A pair of these plates holds the root of a gripper finger between them and connects it to the linkage. The gripper has two pairs.

From the arm pivot, with x forward and y outward:

- Arm pivot (0, 0), used in the upper plates only, and link pivot (-7.5, 21), each with an M3 screw that clamps a post or bush against the plate. Loads reach 245 N and 206 N.
- Finger: M3 screws at (10.8, 1.6) and (12.8, 13.4), into standoffs. The row leans 10° from y. The finger's root is centred on the row and must be covered from 5 mm behind it, where the root is 23.8 mm deep, to 5 mm ahead of it, where it has narrowed to 20.2 mm.
- The opposite pair closes until the plates have only 4.6 mm inward of the arm pivot.
- The plates travel with the finger, so mass counts.
- One design for all places; 4,000 a year.

The large loads run nearly in the plate's own plane, so I choose thin sheet, 1.5 mm 6061-T6. Post and bush also bend it, which is to be tested. The 245 N at the arm pivot presses on the hole with 245 / (3 × 1.5) = 54 MPa.

Holes, window and outline are milled with one cutter in one set-up. Flat and without countersinks, the plate can be turned over to serve every place.

The screw holes are 3.1 mm, close on M3, because they locate the pivots and the finger. There is a third hole midway between the finger screws.

The outline follows the finger's root with 0.5 mm to spare and rounds the link pivot at 3.5 mm. Its inner edge is straight, 3.8 mm from the arm pivot, so closed pairs stay 1.6 mm apart. A window between pivots and finger saves mass. It leaves 3 mm rims and 4.2 mm radius bosses at the pivots, with corners rounded for the cutter.

CAD program (CadQuery, mm):

```python
"""Carrier plate."""

from math import asin, atan2, cos, degrees, hypot, radians, sin, tan
import cadquery as cq

SPAN_OUT, SPAN_BACK = 21, 7.5  # from an arm's pivots to those of its outer links
SCREW_D = 3.1  # close on an M3 screw
WEDGE = 10  # half angle; the finger leans in as much, so its grip face runs straight ahead
ROW_X, ROW_Y = 11.8, 7.5  # the middle one of its three holes
ROW_PITCH, ROW_HOLES = 6, 3
FINGER_HALF = 11  # half its depth at the holes
FINGER_REAR = -6
CARRIER_T = 1.5
CARRIER_EYE = 3.5
CARRIER_OVER = 0.5  # beyond the finger's root, each side
CARRIER_FRONT = 5.8
CARRIER_HEEL, CARRIER_TOE, CARRIER_KNEE = 3, 1.5, 20
CARRIER_RIM, CARRIER_BAR, CARRIER_BOSS = 3, 5.5, 4.2  # what the window leaves
CARRIER_WINDOW_R, CARRIER_WINDOW_TOE = 1.6, 3


def polar(r, angle):
    return r * cos(radians(angle)), r * sin(radians(angle))


def on_finger(along, across):
    """A point given along and across the finger's axis."""
    a = radians(WEDGE)
    return ROW_X + along * cos(a) + across * sin(a), ROW_Y - along * sin(a) + across * cos(a)


def half_depth(along):
    return FINGER_HALF - along * tan(radians(WEDGE))


def crossing(p, p_angle, q, q_angle):
    """Where two lines meet, each given by a point and its direction."""
    (a, b), (c, d) = polar(1, p_angle), polar(1, q_angle)
    t = ((q[0] - p[0]) * d - (q[1] - p[1]) * c) / (a * d - b * c)
    return p[0] + t * a, p[1] + t * b


def nearest(point):
    return cq.selectors.NearestToPointSelector((*point, CARRIER_T / 2))


CARRIER_PIVOTS = [(0, 0), (-SPAN_BACK, SPAN_OUT)]
FINGER_HOLES = [on_finger(0, k * ROW_PITCH) for k in range(-(ROW_HOLES // 2), ROW_HOLES // 2 + 1)]

link_pivot = CARRIER_PIVOTS[1]
knee = on_finger(FINGER_REAR, half_depth(FINGER_REAR) + CARRIER_OVER)
toes = [on_finger(CARRIER_FRONT, k * (half_depth(CARRIER_FRONT) + CARRIER_OVER)) for k in (-1, 1)]
back = degrees(atan2(SPAN_OUT, -SPAN_BACK))  # the way the rear edge runs
to_eye = (link_pivot[0] - knee[0], link_pivot[1] - knee[1])
side = degrees(atan2(to_eye[1], to_eye[0]) - asin(CARRIER_EYE / hypot(*to_eye)))  # and the outer edge
heel = crossing(polar(CARRIER_EYE, back + 90), back, toes[0], 0)
eye = crossing(heel, back, knee, side)
inside_rear = polar(CARRIER_EYE - CARRIER_RIM, back + 90)
inside_side = tuple(a + b for a, b in zip(knee, polar(CARRIER_RIM, side + 90)))
inside_front = on_finger(-CARRIER_BAR, 0)
inside_toe = crossing(inside_front, 90 - WEDGE, inside_side, side)

bosses = cq.Workplane("XY").pushPoints(CARRIER_PIVOTS).circle(CARRIER_BOSS).extrude(CARRIER_T)
window = (
    cq.Workplane("XY")
    .polyline([
        crossing(inside_front, 90 - WEDGE, inside_rear, 0),
        inside_toe,
        crossing(inside_rear, back, inside_side, side),
        inside_rear,
    ])
    .close()
    .extrude(CARRIER_T)
    .edges("|Z").edges(nearest(inside_toe)).fillet(CARRIER_WINDOW_TOE)
    .cut(bosses)
)
window = (
    window.faces("<Z").wires().toPending()
    .offset2D(-CARRIER_WINDOW_R)
    .offset2D(CARRIER_WINDOW_R)  # rounds every corner for the cutter
    .extrude(CARRIER_T, combine=False)
)

plate = cq.Workplane("XY").polyline([heel, *toes, knee, eye]).close().extrude(CARRIER_T)
for corner, radius in (
    (heel, CARRIER_HEEL),
    (toes[0], CARRIER_TOE),
    (toes[1], CARRIER_TOE),
    (knee, CARRIER_KNEE),
    (eye, CARRIER_EYE),
):
    plate = plate.edges("|Z").edges(nearest(corner)).fillet(radius)

holes = (
    cq.Workplane("XY")
    .pushPoints(CARRIER_PIVOTS + FINGER_HOLES)
    .circle(SCREW_D / 2)
    .extrude(CARRIER_T)
)

result = plate.cut(window).cut(holes)
```
